- Guides the sliding front bumper of a robot vacuum cleaner and stops it at both ends of its travel.
- Datum: the top of a chassis tower, z up. The tower's roof is 2.5 mm thick with a 5.6 mm hole; the room below it is 8.4 mm across at the roof and open from below.
- The bumper's ABS tongue, 2 mm thick, slides on the tower's top. Its slot is 5.8 mm wide and 8.9 mm long.
- Above it, the top shell's boss ends at z 2.4, 7 mm across, with a pilot hole for a 2.9 mm tapping screw. The shell is drawn down through this part, onto a chassis strut 18.5 mm behind each tower, which carries it at this height.
- The tongue must stay free however tight that joint is.
- Worst hit: 0.06 J on one side. Household dust, no lubrication.
- 120,000 a year.

The tongue has to slide dry and must never be clamped, so this part is both slide and spacer. Moulded acetal runs on ABS without grease.

The body reaches from the tower's roof up to the shell's boss at z 2.4. A 2 mm tongue then keeps 0.4 mm of play, whatever the screw's tightness. A push on the shell from above goes into the struts, since this part's flange only keeps the shell from lifting. The body is 5.45 mm across at its foot, which fits the 5.6 mm hole and leaves about 0.4 mm in the slot's width. It tapers by 0.7° a side, and a 0.4 mm chamfer leads it through the tongue.

A flange of 7.8 x 1.2 mm bears up against the roof from below and gives the screw's head a seat. It fits in the 8.4 mm room. A 3.2 mm hole passes the screw.

The flange has a flat, 0.5 mm deep, for the gate, so its stub stays inside the round and off the sliding face.

CAD program (build123d, mm):

```python
"""Sleeve. z runs up from the floor under the robot; the tower's top is at z 52."""

import math
from build123d import *

WALL = 2.5
DRAFT, SLIGHT = 1, 0.7  # degrees: where none is given; on this sleeve's body
LEAD_IN = 0.4
GATE_FLAT = 0.5  # on a round flange, for the stub of its gate
CLEAR = 3.2
CENTRE = [(0, 0)]
TOWER_D = 13
TOWER_TOP = 52
FLANGE_Z = 54
SLEEVE_D = 5.4
SLEEVE_FLANGE_D = 7.8
SLEEVE_FLANGE = 1.2
SLEEVE_TOP = FLANGE_Z + 0.4


def disc(d, at=(0, 0)):
    with BuildSketch(mode=Mode.PRIVATE) as sketch:
        with Locations(at):
            Circle(d / 2)
    return sketch.face()


def pad(w, h, r=0, at=(0, 0), angle=0):
    with BuildSketch(mode=Mode.PRIVATE) as sketch:
        with Locations(at):
            RectangleRounded(w, h, r, angle) if r else Rectangle(w, h, angle)
    return sketch.face()


def span(x0, x1, y0, y1, r=0):
    return pad(abs(x1 - x0), abs(y1 - y0), r, ((x0 + x1) / 2, (y0 + y1) / 2))


def drafted(outline, z0, z1, draft=DRAFT):
    """The outline at z0, drawn to z1 and narrowing on the way; a negative draft widens it."""
    solid = Solid.extrude(Pos(0, 0, z0) * outline.face(), (0, 0, z1 - z0))
    sides = [face for face in solid.faces() if abs(face.normal_at().Z) < 0.5]
    return solid.draft(sides, Plane((0, 0, z0), z_dir=(0, 0, z1 - z0)), draft) if draft else solid


def cones(points, d, z0, z1, draft=DRAFT):
    return [drafted(disc(d, at), z0, z1, draft) for at in points]


def spun(*profile):
    """A profile of (radius, z) turned about the z axis."""
    return Solid.revolve(Face(Wire.make_polygon([(r, 0, z) for r, z in profile])), 360, Axis.Z)


def prism(outlines, z0, z1, draft=DRAFT, mode=Mode.ADD):
    add([drafted(outline, z0, z1, draft) for outline in (outlines if isinstance(outlines, list) else outlines.faces())], mode=mode)


def post(points, d, z0, z1, draft=DRAFT):
    add(cones(points, d, z0, z1, draft))


def bore(points, d, z0, z1, lead=0):
    """Straight holes from z0 to z1, with a lead-in at z0."""
    r, way = d / 2, math.copysign(1, z1 - z0)
    mouth = [(r + lead, z0), (r, z0 + way * lead)] if lead else [(r, z0)]
    add([Pos(*at) * spun((0, z0), *mouth, (r, z1), (0, z1)) for at in points], mode=Mode.SUBTRACT)


shoulder = TOWER_TOP - WALL
with BuildPart() as part:
    prism(disc(SLEEVE_FLANGE_D) & span(-TOWER_D, SLEEVE_FLANGE_D / 2 - GATE_FLAT, -TOWER_D, TOWER_D), shoulder - SLEEVE_FLANGE, shoulder, 0)
    post(CENTRE, SLEEVE_D + 0.05, shoulder, SLEEVE_TOP, SLIGHT)
    chamfer(part.edges().group_by(Axis.Z)[-1], LEAD_IN)
    bore(CENTRE, CLEAR, shoulder - SLEEVE_FLANGE, SLEEVE_TOP)

result = part.part
```
